On the knife side of a timber grapple, one jaw pivot needs a housing for its bearing in the frame's front wall. Distances run forward from the frame's middle: the wall lies from 210 to 230 mm, a yoke of the jaw ends at 203 mm, and the jaw's tine begins at 260 mm. Both turn past the housing with the pin, which is 49.8 mm across and runs in a bought bush of 50 × 60 × 65 mm. Round the pin, the yoke is milled down to 188 mm, which leaves a round room of 112 mm across. A full cut loads this pivot with about 360 kN, in mud and rain. Forty are made a year.

The housing must use the whole gap between yoke and tine, because the load is high: 360,000 N / (50 × 65 mm) = 111 MPa on the bush. From the floor of the yoke's round room to the tine, the gap is 72 mm. A boss 70 mm long leaves 1 mm at each face and holds the full 65 mm of the bush.

It is turned from S355, which welds readily into the frame's wall. The outside is 90 mm, so the wall round the 60 mm bore is 15 mm thick, and 11 mm stay free in the yoke's round room. The boss stands out on both sides of the 20 mm wall, 21 mm inward and 29 mm outward, so it can be welded on both faces.

The bush's seat is bored only in the welded frame, in line with the other pivot, since welding pulls the boss out of line. Chamfers of 1 mm at both ends lead the bush in.

The model, in FreeCAD:

```python
"""Knife boss, with its seat as finished in the frame. z = 0 is the front face, 259 mm forward of the frame's middle; z runs back toward the middle."""

import FreeCAD as App
import Part
from FreeCAD import Vector

PLATE = 20
RIGHT_HALF = 280  # half the width over the tines
LEVER_INNER, EYE_W, SIDE_PLAY = 75, 50, 1
LEVER_OUTER = LEVER_INNER + PLATE + EYE_W + 2 * SIDE_PLAY
LEVER_END = LEVER_OUTER + PLATE
BUSH_D = 60
BOSS_D, BOSS_START = 90, LEVER_END + SIDE_PLAY
RIGHT_BOSS_L = RIGHT_HALF - PLATE - SIDE_PLAY - BOSS_START
KNIFE_BOSS_L = RIGHT_BOSS_L - PLATE - SIDE_PLAY

length = KNIFE_BOSS_L

boss = Part.makeCylinder(BOSS_D / 2, length).cut(Part.makeCylinder(BUSH_D / 2, length))

# both ends broken, outside and inside
ends = [e for e in boss.Edges if isinstance(e.Curve, Part.Circle)]
boss = boss.makeChamfer(1, ends)

result = boss
Part.show(result)
```
